Needed: the lid of a waterproof servo, which also mounts it to the chassis. 20,000 a year; mud and hosing. Millimetres; x across, y along, z up from the servo's underside.
- Case below: 20×40, seam at z 25.2, lip 17.04×37.04 and 1.1 high, 0.9 cord round it. Collars 2.8×1.6 at (±7.1, ±17.1); 1.4 thread-forming screws rise through them to z 33.6.
- Chassis: face at z 28.4, opening 41×20.5, 4.4 holes at (±5, ±24.5).
- Output, y 10.2: wheel 16.8 across, z 29.2–33.4; ball bearing 10×2.5 from z 36.2, 190 N sideways, 0.2 end float; above it a 6.006 shaft with a 5.8×1 O-ring. Spline tip at z 45.2; leave 4 free for the horn.
- A 2 mm pin on that wheel, radius 5.9, top at z 35.6, must stop 95° either side of +y, with 266 N.
- Axle bushes 3×2, tops at z 38.1, y −1.2 and −10.2; gears reach radius 7.7 below.

The bearing, both axle bushes and the seal must line up, so one mould core forms all their seats, in PA6-GF30.

The bearing slides into a 10.03 mm bore. The gland above it is 7.6 mm, which squeezes the O-ring by 20%.

The long walls are 1.8 mm thick, to hold the seam's cord squeezed. That would leave 8.2 mm from the centre line to the wall, and the output wheel's radius is 8.4, so from y 6.5 on they thin to 1 mm. The screw posts are cut back round the wheel too, which leaves 0.55 mm beside the 1.2 mm pilots. 

Each stop is a lug, 3 mm thick behind a round seat that takes the pin across its width: 266 N / (1.67 × 1.7 mm) = 94 MPa.

The tabs are 2.2 mm thick, with a sloping rib between the holes to stiffen them. The boss ends at z 41, so the horn keeps 4.2 mm of spline.

The part in CadQuery (millimetres):

```python
"""Top cover."""

from math import cos, radians, sin, tan
import cadquery as cq


class Gear:
    def __init__(self, module, teeth, shift, bottom, top):
        self.module, self.teeth, self.shift, self.bottom, self.top = module, teeth, shift, bottom, top


class Bearing:
    def __init__(self, bore, outside, width, z):
        self.bore, self.outside, self.width, self.z = bore, outside, width, z


WIDTH, LENGTH, HEIGHT, CORNER = 20, 40, 41, 1.2
TOP_SEAM = 25.2
DRAFT = 0.6
SKIRT = 1
ROOF = 1.2
SCREW_X, SCREW_Y, SCREW_HOLE = 7.1, 17.1, 1.7
PILOT_D = 1.2
PILOT_TOP = 34.4
TOP_POST_R = 1.7
POST_ROOM = 0.28
LIP_X = 8.52
LIP_Y = 18.52
LIP_R = 1
LIP_H = 1.1
COLLAR_D, COLLAR_H, COLLAR_R = 2.8, 1.6, 0.25
COLLAR_SOCKET_CUT = 0.5  # the top cover's sockets for the collars are open inboard, to this far past their centres
GASKET_GAP = 0.64
SEAM_PLAY = 0.05
GASKET_MOUTH, GASKET_MOUTH_H, GASKET_MOUTH_ANGLE = 0.94, 0.45, 35  # the rebate's lead-in opens wider than the cord
SHOULDER_END, SHOULDER_PEAK, KNEE_Y, SHOULDER_W = 34.7, 37.6, 10, 1
CROWN_TOP, HUMP_TOP, HUMP_X = 39.2, 38, 6.9
CROWN = [(0, -15.2), (6.3, -15.2), (7.7, 9.8), (5.4, 15.7), (0, 17.3)]  # half of the flat, from the front
CROWN_SLOPES = [36, 45, 45, 45]
EDGE_R = 0.5
BOSS_D, BOSS_R, SHAFT_HOLE = 11.8, 1.1, 6.4
RECESS = [(0, -14), (5.6, -14), (6, 5.3), (0, 2.8)]
RECESS_DEPTH = 0.2
TAB_SPAN, TAB_W, TAB_Z, TAB_T, TAB_R = 54.2, 18.4, 28.4, 2.2, 1.6
MOUNT_X, MOUNT_Y, MOUNT_D, MOUNT_SLOT = 10, 49, 4.4, 2.7  # standard-size servo mount: holes on 49 x 10, an opening of 41 x 20.5
BEAD_D, BEAD_H, BEAD_R = 5.7, 0.2, 0.18
GUSSET_W, GUSSET_H, GUSSET_FLAT, GUSSET_R = 1.5, 1.6, 0.9, 0.3
LUG_T, LUG_Z, LUG_X, LUG_SEAT_DEPTH, LUG_SEAT_PLAY = 3, 33.7, 5.2, 0.7, 0.05  # travel stops
BUSH_BOSS_D, BEARING_BOSS_D = 5, 12.4
SIDE_WALL, SIDE_WALL_END = 1.8, 6.5  # as far as the output wheel, the long walls are thicker, to hold the gasket squeezed
PINION_1 = Gear(0.3, 10, 0.4, 26.1, 30.1)
WHEEL_2 = Gear(0.3, 50, -0.4, 28.1, 29.7)
PINION_3 = Gear(0.4, 16, 0.5, 30.2, 36)
OUTPUT_WHEEL = Gear(0.4, 41, -0.5, 29.2, 33.4)
LEAD_IN = 0.15
OUTPUT_Y = 10.2
CENTRE_Y = OUTPUT_Y - OUTPUT_WHEEL.module * (OUTPUT_WHEEL.teeth + PINION_3.teeth) / 2
FAR_Y = CENTRE_Y - WHEEL_2.module * (WHEEL_2.teeth + PINION_1.teeth) / 2  # the motor stands right under the far axle
BUSH_D = 3
BUSH_L = 2
END_PLAY = 0.1
TOP_BUSH_Z = PINION_3.top + END_PLAY
UPPER_BEARING = Bearing(6, 10, 2.5, 36.2)  # MR106
BEARING_SEAT_PLAY = 0.03
SHAFT_END_PLAY = 0.2  # keeps the case screws from loading the bearings
GLAND_D = 7.6
GLAND_H = 1.05
STOP_D = 2
STOP_R = 5.9
STOP_ANGLE = 95
WHEEL_ROOM = 0.3
SCREWS = [(sx * SCREW_X, sy * SCREW_Y) for sx in (-1, 1) for sy in (-1, 1)]


def level(z):
    return cq.Workplane("XY", origin=(0, 0, z))


def both_sides(half):
    """The whole outline, from its right half."""
    return half[1:-1] + [(-x, y) for x, y in half[::-1] if x or (x, y) == half[-1]]


def rounded_rect(width, length, radius):
    return cq.Sketch().rect(width, length).vertices().fillet(radius)


def block(width, length, radius, z0, z1, at=(0, 0), draft=DRAFT):
    """A round-cornered block that has its size at z0 and narrows toward z1."""
    base = cq.Workplane("XY", origin=(*at, z0))
    start = rounded_rect(width, length, radius)
    if z1 > z0 and draft >= 0:
        return base.placeSketch(start).extrude(z1 - z0, taper=draft)
    inset = abs(z1 - z0) * tan(radians(draft))
    end = rounded_rect(width - 2 * inset, length - 2 * inset, radius - inset)
    return base.placeSketch(start, end.moved(cq.Location(cq.Vector(0, 0, z1 - z0)))).loft()


def peg(d, z0, z1, at=(0, 0), draft=DRAFT):
    """A round boss or core pin that has its diameter at z0 and narrows toward z1."""
    height = abs(z1 - z0)
    foot, up = cq.Vector(*at, z0), cq.Vector(0, 0, 1 if z1 > z0 else -1)
    if not draft:
        return cq.Workplane(obj=cq.Solid.makeCylinder(d / 2, height, foot, up))
    return cq.Workplane(obj=cq.Solid.makeCone(d / 2, d / 2 - height * tan(radians(draft)), height, foot, up))


def rim_block(grow, z0, z1, draft=0):
    """A block with the outline of the lip, grown on all sides."""
    return block(2 * (LIP_X + grow), 2 * (LIP_Y + grow), LIP_R + grow, z0, z1, draft=draft)


def corner_posts(radius, z0, z1):
    """Four posts that fill the corners round the case screws, and widen from z0 on."""
    side = 4 * radius
    return [block(side, side, radius, z0, z1, (x + radius * x / abs(x), y + radius * y / abs(y)), -DRAFT) for x, y in SCREWS]


def rebate(seam):
    """Room for the lip and the gasket in the piece above a seam."""
    return rim_block(GASKET_GAP, seam, seam + LIP_H + SEAM_PLAY).union(
        rim_block(GASKET_MOUTH, seam, seam + GASKET_MOUTH_H, GASKET_MOUTH_ANGLE))


def rounded(body, radius):
    """With its top edge rounded."""
    return body.edges(">Z").fillet(radius)


def gable(drop):
    """All that lies above the top cover's shoulder, lowered by drop."""
    return (
        cq.Workplane("YZ")
        .polyline([(-LENGTH / 2, SHOULDER_END - drop), (KNEE_Y, SHOULDER_PEAK - drop), (LENGTH / 2, SHOULDER_END - drop),
                   (LENGTH / 2, HEIGHT), (-LENGTH / 2, HEIGHT)])
        .close()
        .extrude(WIDTH, both=True)
    )


def facets(a, b, z, slope, inset):
    """The planes that fall away from the edge a-b at height z, on the right and on the left."""
    out = cq.Vector(b[1] - a[1], a[0] - b[0], 0).normalized() * sin(radians(slope))
    planes = []
    for side in ((1, -1) if abs(out.x) > 0 else (1,)):
        normal = cq.Vector(side * out.x, out.y, cos(radians(slope)))
        planes.append(cq.Plane(origin=cq.Vector(side * a[0], a[1], z) - normal * inset, normal=normal))
    return planes


def crown_and_hump(inset, blended=False):
    """The faceted crown and the lower hump behind the boss, set in by a wall; blended, they have their full size and edges of that radius."""
    x, y = WIDTH / 2 - SHOULDER_W, LENGTH / 2 - SHOULDER_W
    slopes = [facets(a, b, CROWN_TOP, slope, inset) for a, b, slope in zip(CROWN, CROWN[1:], CROWN_SLOPES)]
    cheeks = facets((x, KNEE_Y), (HUMP_X, y), HUMP_TOP, 52, inset)
    bodies = []
    for top, planes in ((CROWN_TOP, sum(slopes, [])), (HUMP_TOP, slopes[0] + slopes[1] + cheeks)):
        body = (
            level(SHOULDER_END - 3)
            .rect(2 * (x - inset), 2 * (y - inset))
            .extrude(top - inset - SHOULDER_END + 3, taper=DRAFT)
        )
        for plane in planes:
            body = body.cut(cq.Workplane(plane).rect(4 * LENGTH, 4 * LENGTH).extrude(LENGTH))
        if blended:
            shells = body.solids().shell(inset).val().Shells()
            skin = max(shells, key=lambda shell: shell.Area())
            body = cq.Workplane(obj=cq.Solid.makeSolid(skin))
        bodies.append(body)
    return bodies


def mounting_tabs():
    top, foot = TAB_Z + TAB_T, TAB_SPAN / 2 - 0.7
    discs = (
        cq.Sketch()
        .rarray(MOUNT_X, MOUNT_Y, 2, 2)
        .circle(BEAD_D / 2)
        .reset()
        .rect(TAB_W, TAB_SPAN - 0.7, mode="i")
        .clean()
    )
    beads = level(top).placeSketch(discs).extrude(BEAD_H).faces(">Z").edges().fillet(BEAD_R)
    knee = LENGTH / 2 + GUSSET_FLAT
    gussets = (
        cq.Workplane("YZ")
        .polyline([(-foot, TAB_Z), (foot, TAB_Z), (foot, top), (knee, top + GUSSET_H), (-knee, top + GUSSET_H), (-foot, top)])
        .close()
        .extrude(GUSSET_W / 2, both=True)
        .edges()
        .filter(lambda edge: edge.Center().z > top and abs(edge.Center().x) > GUSSET_W / 4)
        .fillet(GUSSET_R)
    )
    holes = level(TAB_Z).rarray(MOUNT_X, MOUNT_Y, 2, 2).circle(MOUNT_D / 2).extrude(TAB_T + BEAD_H)
    slots = level(TAB_Z).rarray(MOUNT_X, TAB_SPAN, 2, 2).rect(MOUNT_SLOT, TAB_SPAN - MOUNT_Y).extrude(TAB_T + BEAD_H)
    return (
        block(TAB_W, TAB_SPAN, TAB_R, TAB_Z, top, draft=1)
        .faces(">Z").edges().fillet(0.25)
        .union(beads)
        .union(gussets)
        .cut(holes)
        .cut(slots)
    )


def stop_lugs():
    """Two lugs, each with a round seat that takes the stop pin across its width."""
    seat_r, angle = STOP_D / 2 + LUG_SEAT_PLAY, radians(STOP_ANGLE) - LUG_SEAT_PLAY / STOP_R
    x, y = STOP_R * sin(angle), OUTPUT_Y + STOP_R * cos(angle)
    width, length, height = WIDTH / 2, LUG_T + LUG_SEAT_DEPTH, HEIGHT - LUG_Z
    spread = 2 * height * tan(radians(DRAFT))
    return (
        level(LUG_Z)
        .center(LUG_X + WIDTH / 4, y - seat_r - LUG_T + length / 2)
        .rect(width, length)
        .workplane(offset=height)
        .rect(width + spread, length + spread)
        .loft()
        .cut(peg(2 * seat_r, LUG_Z, UPPER_BEARING.z - WHEEL_ROOM, (x, y), 0))
        .mirror("YZ", union=True)
    )


def collar_sockets(top):
    """Room under the posts, with a socket that fits each collar and takes the gears' side thrust."""
    sockets = block(2 * (SCREW_X + COLLAR_SOCKET_CUT), 2 * (SCREW_Y + COLLAR_SOCKET_CUT), CORNER, TOP_SEAM, top, draft=0)
    for at in SCREWS:
        sockets = sockets.union(rounded(peg(COLLAR_D + SEAM_PLAY, TOP_SEAM, top, at, 0), COLLAR_R))
    return sockets.intersect(rim_block(SEAM_PLAY / 2, TOP_SEAM, top))


def top_cover_room():
    """The inside of the top cover."""
    posts_z, seat = TOP_SEAM + COLLAR_H + SEAM_PLAY, UPPER_BEARING.z + UPPER_BEARING.width + SHAFT_END_PLAY
    output, bosses_z = (0, OUTPUT_Y), TOP_BUSH_Z + END_PLAY
    room = block(WIDTH - 2 * SKIRT, LENGTH - 2 * SKIRT, CORNER, TOP_SEAM, SHOULDER_PEAK).cut(gable(SKIRT))
    for body in crown_and_hump(ROOF):
        room = room.union(body)
    for post in corner_posts(TOP_POST_R, TOP_SEAM, HEIGHT):
        room = room.cut(post)
    for side in (-1, 1):
        room = room.cut(block(2 * SIDE_WALL, LENGTH, 0.3, TOP_SEAM, HEIGHT, (side * WIDTH / 2, SIDE_WALL_END - LENGTH / 2), -DRAFT))
    room = room.union(peg(tip_d(OUTPUT_WHEEL) + 2 * POST_ROOM, LUG_Z, TOP_SEAM, output, -DRAFT))  # the posts are relieved for the output wheel
    room = room.cut(peg(BEARING_BOSS_D, bosses_z, HEIGHT, output, -DRAFT))
    for y in (CENTRE_Y, FAR_Y):
        room = room.cut(peg(BUSH_BOSS_D, bosses_z, HEIGHT, (0, y), -DRAFT))
    room = room.cut(stop_lugs()).union(collar_sockets(posts_z)).union(rebate(TOP_SEAM))
    for at in SCREWS:
        room = room.union(peg(PILOT_D, posts_z, PILOT_TOP, at, 0))
        room = room.union(peg(SCREW_HOLE, posts_z, posts_z + 0.6, at, 30))
    for y in (CENTRE_Y, FAR_Y):
        room = room.union(peg(BUSH_D, bosses_z, TOP_BUSH_Z + BUSH_L, (0, y), 0))
        room = room.union(peg(BUSH_D + 2 * LEAD_IN, bosses_z, bosses_z + LEAD_IN, (0, y), 45))
    return (
        room
        .union(peg(UPPER_BEARING.outside + BEARING_SEAT_PLAY, bosses_z, seat, output, 0))
        .union(peg(UPPER_BEARING.outside + 0.6, bosses_z, bosses_z + 0.3, output, 45))
        .union(peg(GLAND_D, seat, seat + GLAND_H, output, 0))
        .union(peg(GLAND_D + 0.3, seat, seat + 0.3, output, 30))
        .union(peg(SHAFT_HOLE, seat, HEIGHT, output, 0))
    )


def tip_d(gear):
    return round(gear.module * (gear.teeth + 2 + 2 * gear.shift), 2)


cover = (
    block(WIDTH, LENGTH, CORNER, TAB_Z, SHOULDER_PEAK + 1)
    .cut(gable(0))
    .edges()
    .filter(lambda edge: edge.BoundingBox().zmin > TAB_Z + 1)
    .fillet(EDGE_R)
    .union(block(WIDTH, LENGTH, CORNER, TAB_Z, TOP_SEAM))
)
for body in crown_and_hump(EDGE_R, blended=True):
    cover = cover.union(body)
cover = cover.union(mounting_tabs())
cover = cover.union(rounded(peg(BOSS_D, CROWN_TOP, HEIGHT, (0, OUTPUT_Y), 3), BOSS_R))

corners = both_sides(RECESS)
recess = cq.Sketch().polygon(corners + corners[:1]).vertices().fillet(1)
cover = cover.cut(level(CROWN_TOP).placeSketch(recess).extrude(-RECESS_DEPTH))

result = cover.cut(top_cover_room())
```
